At the outlet of a robot's wire feeder, one fitting has to guide the wire and pass the welding current into the torch cable.

Measure along the wire from mid-feeder. The frame's outer face is at 60 mm, with an M12 thread through its 14 mm wall on the wire line. A cable lug, 3 mm thick with a 12.5 mm hole, brings the current and is to be clamped against that face. The last pair of feed rolls grips the wire at 24 mm; the space from 38 mm outward is free on the wire line.

The torch cable has a female M20 × 1.5 union, 15 mm deep and 34 mm outside. The first 5 mm from its mouth are bored clear to 21 mm; the other 10 mm are threaded. It takes current and seals its gas on the bottom of that hole, and its own liner seal keeps gas from flowing back along the wire. Wire is 1.2 mm; current is 350 A at 60 % duty. Cables are changed with ordinary spanners. 2,000 a year.

Current, wire and thread share one axis, so this is a turned part. Brass C360 conducts well enough and cuts cleanly.

A tapered nose, 5 mm at its tip, reaches in to 40 mm and picks up the wire 16 mm after the rolls. The bore is 3 mm there and 4.5 mm from 60 mm outward.

The M12 shank draws a 24 mm collar onto the lug, so current passes straight from lug to collar and not through the thread. A 21 mm hexagon on the collar takes a spanner.

The M20 × 1.5 spigot ends at 91 mm. Its thread stops at 79 mm, and the plain rest lies in the union's clear mouth. The union bottoms on the spigot's end face, which carries the current and keeps gas out of the thread. The wire bore stays open, so there the cable's liner seal must hold the gas. The union's mouth then stands 0.5 mm clear of the hexagon, so it cannot seat there first.

The thinnest current path is the core of the M20 thread: 350 / 244 mm² = 1.4 A/mm².

The part in build123d (millimetres):

```python
"""Torch socket."""

from collections import namedtuple
from math import acos, atan2, cos, dist, pi, radians, sin, tan
from build123d import *

Recess = namedtuple("Recess", "name side at corners r height cored lead", defaults=(0, 0))  # milled down to "at"
Flats = namedtuple("Flats", "name side at across count height")  # for a spanner, milled down to "at"
Round = namedtuple("Round", "outside inside edge grooves bore_grooves", defaults=((), 0.4, (), ()))  # (diameter, z) with z rising; edge break; (diameter, z, width)


def ring(circle, count, first=0, centre=(0, 0)):
    """Points evenly spaced on a pitch circle."""
    turns = [radians(first + 360 * k / count) for k in range(count)]
    return tuple((centre[0] + circle / 2 * cos(a), centre[1] + circle / 2 * sin(a)) for a in turns)


def corners(u0, u1, v0, v1):
    return ((u0, v0), (u1, v0), (u1, v1), (u0, v1))


def steps(start, *lands):
    """A stepped outline from z = start: each land is (diameter, z where it ends)."""
    ends = [start] + [z for _, z in lands]
    return [p for (d, z), before in zip(lands, ends) for p in ((d, before), (d, z))]


BACKLASH = 0.1
PITCH = {2: 0.4, 3: 0.5, 4: 0.7, 5: 0.8, 6: 1, 8: 1.25, 10: 1.5, 12: 1.75, 14: 2, 16: 2, 20: 2.5}
UNION_GAP = 0.5
PLUG_DEPTH = 15
FRAME_HALF = 60
LUG_T = 3
PLUG_X = 76
TORCH_SOCKET = Round([(5, 40), (9, 48), *steps(48, (12, FRAME_HALF + LUG_T), (24, PLUG_X - UNION_GAP), (20, PLUG_X + PLUG_DEPTH))], steps(40, (3, 60), (4.5, PLUG_X + PLUG_DEPTH)))
SOCKET_FLATS = [Flats("hexagon", "+Z", PLUG_X - 10, 21, 6, 10)]
ADD, CUT = Mode.ADD, Mode.SUBTRACT


def way(side):
    return Vector([side[-1] == a for a in "XYZ"]) * (-1 if side[0] == "-" else 1)


def level(side, at):
    """The plane square to that axis, with the other two coordinates as its own."""
    return {"X": Plane.YZ.offset(at), "Y": Plane.XZ.offset(-at), "Z": Plane.XY.offset(at)}[side[-1]]


def seat(side, at, point=(0, 0), turn=0):
    """A place on a face, with z pointing out of it."""
    plane = level(side, at)
    return Location(Plane(plane.from_local_coords(point), plane.x_dir, way(side))) * Rot(0, 0, turn)


def grown(points, r):
    return [(u, v, r) for u, v in points]


def band(circles, inset=0):
    """The outline that a taut band takes round circles (u, v, radius), listed anticlockwise."""
    circles = [(u, v, r - inset) for u, v, r in circles]
    pairs = list(zip(circles, circles[1:] + circles[:1]))
    on = lambda c, a: (c[0] + c[2] * cos(a), c[1] + c[2] * sin(a))
    with BuildSketch() as sketch:
        if len(circles) == 1:
            with Locations(circles[0][:2]):
                Circle(circles[0][2])
        else:
            normals = [atan2(b[1] - a[1], b[0] - a[0]) - acos((a[2] - b[2]) / dist(a[:2], b[:2])) for a, b in pairs]
            with BuildLine():
                for k, (a, b) in enumerate(pairs):
                    before, after = normals[k - 1], normals[k]
                    ThreePointArc(on(a, before), on(a, before + (after - before) % (2 * pi) / 2), on(a, after))
                    Line(on(a, after), on(b, after))
            make_face()
    return sketch.sketch


def disc(d, centre=(0, 0)):
    return band([(*centre, d / 2)])


def outline(points, radius=0, rounded=None):
    """A polygon, with all its corners rounded or those named."""
    with BuildSketch() as sketch:
        Polygon(*points, align=None)
        if radius:
            fillet([v for v in sketch.vertices() if any(dist((v.X, v.Y), p) < 0.01 for p in rounded or points)], radius)
    return sketch.sketch


def slab(sketch, axis, start, end, mode=ADD):
    return extrude(level(axis, start) * sketch, abs(end - start), dir=way(axis[-1]) * (1 if end > start else -1), mode=mode)


def spun(points, axis="Z", centre=(0, 0), mode=ADD):
    """A full body of revolution through (diameter, place on the axis)."""
    half = [(0, points[0][1])] * (points[0][0] > 0) + [(d / 2, z) for d, z in points] + [(0, points[-1][1])] * (points[-1][0] > 0)
    place = seat(axis, 0, centre)
    return revolve(place * (Plane.XZ * outline(half)), Axis(place.position, way(axis)), mode=mode)


def section(shape):
    """Half the section of a turned piece as (radius, z), anticlockwise, with its square outer edges broken."""
    inside = shape.inside or [(0, shape.outside[0][1]), (0, shape.outside[-1][1])]
    loop, points = [Vector(d / 2, z) for d, z in [*shape.outside, *inside[::-1]]], []
    for a, b, c in zip(loop[-1:] + loop, loop, loop[1:] + loop[:1]):
        come, go = (b - a).normalized(), (c - b).normalized()
        broken = shape.edge and b.X and come.cross(go).Z > 0.99 and min((b - a).length, (c - b).length) > 2.2 * shape.edge
        points += [b - come * shape.edge, b + go * shape.edge] if broken else [b]
    return [(p.X, p.Y) for p in points]


def turned(shape):
    revolve(Plane.XZ * outline(section(shape)), Axis.Z)
    for d, z, width in shape.grooves:
        slab(disc(2 * d) - disc(d), "Z", z - width / 2, z + width / 2, CUT)
    for d, z, width in shape.bore_grooves:
        slab(disc(d), "Z", z - width / 2, z + width / 2, CUT)


def pilot(holes):
    """Diameter and full depth of the drill that opens these holes."""
    pitch = holes.pitch or PITCH.get(holes.d)
    if holes.kind == "tap":
        return round(holes.d - pitch + 0.01, 1), holes.depth + (2 if holes.through else 2.5) * pitch
    if holes.kind == "ream":
        return holes.d - (0.2 if holes.d < 13 else 0.5), holes.depth + (2 if holes.through else 1)
    return holes.d, holes.depth + 0.3 * holes.through


def spanner_outline(flats):
    half = flats.across / 2
    return ring(flats.across / cos(pi / 6), 6) if flats.count == 6 else corners(-half, half, -1.5 * half, 1.5 * half)


def machine(cuts):
    """Takes the milled recesses and the holes out of the piece being built."""
    for cut in cuts:
        out = -1 if cut.side[0] == "-" else 1
        if isinstance(cut, Flats):
            slab(disc(4 * cut.across) - outline(spanner_outline(cut)), cut.side, cut.at, cut.at + out * cut.height, CUT)
            continue
        if isinstance(cut, Recess):
            top = cut.at + out * cut.height
            if cut.lead:
                spun([(2 * cut.r, cut.at), (2 * cut.r, top - out * cut.lead), (2 * (cut.r + cut.lead), top)], cut.side[1], cut.corners[0], CUT)
            else:
                slab(band(grown(cut.corners, cut.r)), cut.side, cut.at, top, CUT)
            continue
        d, depth = pilot(cut)
        full = [(cut.d, -depth)] if cut.through or d == cut.d else [(cut.d, -cut.depth), (d, -cut.depth)]
        mouth = [(cut.funnel, 0), (cut.d, (cut.d - cut.funnel) / 2 / tan(radians(30)))] if cut.funnel else [(cut.d, 0)]
        tool = spun([*mouth, *full, *[(d, -depth)] * (d < cut.d), (0, -depth - 0.3 * d)], mode=Mode.PRIVATE)
        add([seat(cut.side, cut.at, p) * tool for p in cut.points], mode=CUT)


def cut_teeth(gear):
    """Involute teeth of 20 degrees, the first on +x."""
    pitch_r = gear.module * gear.teeth / 2
    base, root, tip = pitch_r * cos(radians(20)), pitch_r + (gear.shift - 1.25) * gear.module, pitch_r + (gear.shift + 1.05) * gear.module
    involute = lambda r: tan(acos(min(base / r, 1))) - acos(min(base / r, 1))
    half = lambda r: (gear.module * (pi / 2 + 2 * gear.shift * tan(radians(20))) - BACKLASH) / (2 * pitch_r) + involute(pitch_r) - involute(r)
    flank = lambda r, s: (r * cos(pi / gear.teeth - half(r)), s * r * sin(pi / gear.teeth - half(r)))
    foot = max(root, base)
    with BuildSketch() as gap:
        with BuildLine():
            for s in (1, -1):
                ThreePointArc(flank(foot, s), flank(pitch_r, s), flank(tip, s))
                if foot > root:
                    Line(flank(root, s), flank(foot, s))
            Line(flank(root, 1), flank(root, -1))
            Polyline(flank(tip, 1), (tip + gear.module, 0), flank(tip, -1))
        make_face()
    tool = slab(gap.sketch, "Z", gear.start, gear.end, Mode.PRIVATE)
    add([Rot(0, 0, 360 * (k + 0.5) / gear.teeth) * tool for k in range(gear.teeth)], mode=CUT)


shape = TORCH_SOCKET
cuts = SOCKET_FLATS
gear = None

with BuildPart() as piece:
    turned(shape)
    machine(cuts)
    if gear:
        cut_teeth(gear)

result = piece.part
```
